- Holds at least 50 table tennis balls (40 to 40.6 mm) and lets them fall singly into a tube.
- Datum: axis and top end of that tube, 45 mm outside, 42 mm bore, upright.
- A clamp collar of 49.6 mm bore grips the hopper onto the tube, from 22 to 5 mm below the tube's end.
- A 6 mm stirrer shaft rises 64 mm behind the axis to 55.5 mm height. Its soft arms sweep a radius of 56 mm at 51 mm height and are about 8 mm thick.
- A separate rim is glued over the top edge afterwards. It follows the edge and needs 8 mm all round.
- Room: a 45 mm column stands 170 mm behind the axis. The top stays below 220 mm, so that a net's spout can fill it.
- Visible; filled by hand; 3,000 a year.

Fifty balls above a single outlet call for a wide, shallow bowl with a smooth floor. Injection-moulded ABS, painted, gives that in one piece with the neck.

The bowl is 192 mm wide and 286 mm long, with its edge 146 mm above the tube's end. It holds about 4 litres. At 55% packing that is 4.0 × 0.55 / 0.0335, about 65 balls. The rear edge with its lip ends 133 mm behind the axis, which leaves room for the rim before the column.

The floor falls at about 28° from the front. Behind the outlet it falls only about 7°, and there the arms move the balls. A small upright sleeve, 12 mm across, carries the opening for the shaft above the floor, so dirt doesn't run down it.

The neck slips over the tube and covers all but 0.2 mm of its cut end, so no ball catches there. Two 2.4 mm slits let the collar squeeze it. The bowl's wall is 2.5 mm, and thins to about 2.1 mm in the floor behind the outlet.

CAD program (CadQuery, mm):

```python
"""Hopper. The tube's axis is x = y = 0, with y toward the rear, and the tube's end is at z = 380; the constants count y from the column's axis."""

import math
import cadquery as cq

SKIN = 2.5
DRAFT = 1
RIB_DRAFT = 0.6
NECK_Y = -170
TUBE_D = 45
FEED = (-106, 235)  # the first is the stirrer shaft's y; the second isn't used here
HOPPER_TOP, HOPPER_FOOT, NECK_TUBE_TOP = 526, 358, 380
HOPPER_ROWS = [(HOPPER_TOP, HOPPER_TOP, 96, -326, -40, 4, 2.8), (488, 503, 94.5, -324, -41, 4, 2.8), (446, 483, 91, -320, -42, 4, 2.9), (420, 469, 83, -310, -45, 3.8, 2.8), (414, 444, 60, -268, -70, 3.2, 2.4),
               (410, 417, 36, -214, -126, 2.3, 2.2), (403, 404, 27.5, -197.5, -142.5, 2, 2), (390, 390, 26, -196, -144, 2, 2), (377, 377, 25.1, -195.1, -144.9, 2, 2)]
NECK_D, NECK_COLLAR_H = 49.6, 17
HOPPER_LIP = 3
STIRRER_D = 6
STIRRER_TUBE_TOP = 422


def peg(at, d, z0, z1, draft=RIB_DRAFT):
    """A boss, or the pin that leaves a hole: d across at z0, narrowing toward z1."""
    length = abs(z1 - z0)
    tip = d / 2 - length * math.tan(math.radians(draft))
    return cq.Workplane(obj=cq.Solid.makeCone(d / 2, tip, length, cq.Vector(*at, z0), cq.Vector(0, 0, z1 - z0)))


def hopper_ring(row, grow=0, count=40):
    """One section of the hopper, about the neck's axis; its floor rises toward the front."""
    rear_z, front_z, half, front, rear, *fullness = row
    points = []
    for k in range(count):
        angle = math.radians(90 + 360 * k / count)
        c, s = math.cos(angle), math.sin(angle)
        n = fullness[s > 0]
        full = (abs(c) ** n + abs(s) ** n) ** (-1 / n)
        points.append(cq.Vector((half + grow) * full * c, (front + rear) / 2 - NECK_Y + ((rear - front) / 2 + grow) * full * s, rear_z + (front_z - rear_z) * (1 - full * s) / 2))
    return cq.Wire.assembleEdges([cq.Edge.makeSpline(points, periodic=True, parameters=list(range(count + 1)))])


def mix(a, b, t):
    return tuple(p + (q - p) * t for p, q in zip(a, b))


def hopper_skin(inset=0):
    """The bowl, with the corners between its rows cut so that it flows; with inset, the room in it."""
    rows = HOPPER_ROWS
    if inset:
        moved = []
        for above, row, below in zip(rows[:1] + rows, rows[:-1], rows[1:]):
            lean = math.atan2(above[2] - below[2], (above[0] + above[1] - below[0] - below[1]) / 2)
            side = inset * math.cos(lean)
            up = inset * math.sin(lean) if moved else 1
            moved.append((row[0] + up, row[1] + up, row[2] - side, row[3] + side, row[4] - side, *row[5:]))
        rows = moved
    for _ in range(3):
        rows = [rows[0], *[mix(a, b, t) for a, b in zip(rows, rows[1:]) for t in (0.25, 0.75)], rows[-1]]
    run = [0]
    for a, b in zip(rows, rows[1:]):
        run.append(run[-1] + math.hypot(a[0] - b[0], a[2] - b[2]))
    sections = []
    for k in range(30):
        s = run[-1] * k / 30
        i = max(j for j, r in enumerate(run) if r <= s)
        sections.append(mix(rows[i], rows[i + 1], (s - run[i]) / (run[i + 1] - run[i])))
    return cq.Workplane(obj=cq.Solid.makeLoft([hopper_ring(row) for row in sections + rows[-1:]]))


def hopper_band(*steps):
    """A solid on the hopper's top outline, through steps of (height, growth)."""
    return cq.Workplane(obj=cq.Solid.makeLoft([hopper_ring((z, z, *HOPPER_ROWS[0][2:]), grow) for z, grow in steps], True))


stirrer = (0, FEED[0] - NECK_Y)

room = hopper_skin(SKIN).cut(peg(stirrer, 12, 400, STIRRER_TUBE_TOP))
bore = (
    cq.Workplane("XZ")
    .polyline([(0, HOPPER_FOOT - 1), (TUBE_D / 2 + 0.22, HOPPER_FOOT - 1), (TUBE_D / 2, NECK_TUBE_TOP), (21.2, NECK_TUBE_TOP), (21.3, NECK_TUBE_TOP + 3), (22.8, 392), (0, 392)])
    .close()
    .revolve(360, (0, 0, 0), (0, 1, 0))
)
slit = (
    cq.Workplane("XY", origin=(0, 0, HOPPER_FOOT - 1))
    .rect(60, 2.4)
    .extrude(NECK_COLLAR_H - 1, taper=DRAFT)
)

result = (
    hopper_skin()
    .union(hopper_band((HOPPER_TOP - SKIN, HOPPER_LIP - 0.1), (HOPPER_TOP, HOPPER_LIP)))
    .union(peg((0, 0), NECK_D + 0.1, NECK_TUBE_TOP, HOPPER_FOOT, 0.5))
    .cut(room)
    .cut(hopper_band((HOPPER_TOP - 1.5, -SKIN - 0.5), (HOPPER_TOP + 0.5, 1.5 - SKIN)))  # leads the rim's inner skirt in
    .cut(bore)
    .cut(peg(stirrer, STIRRER_D + 1.4, 400, STIRRER_TUBE_TOP + 1))
    .cut(slit)  # the slit lets the collar squeeze the neck
)
```
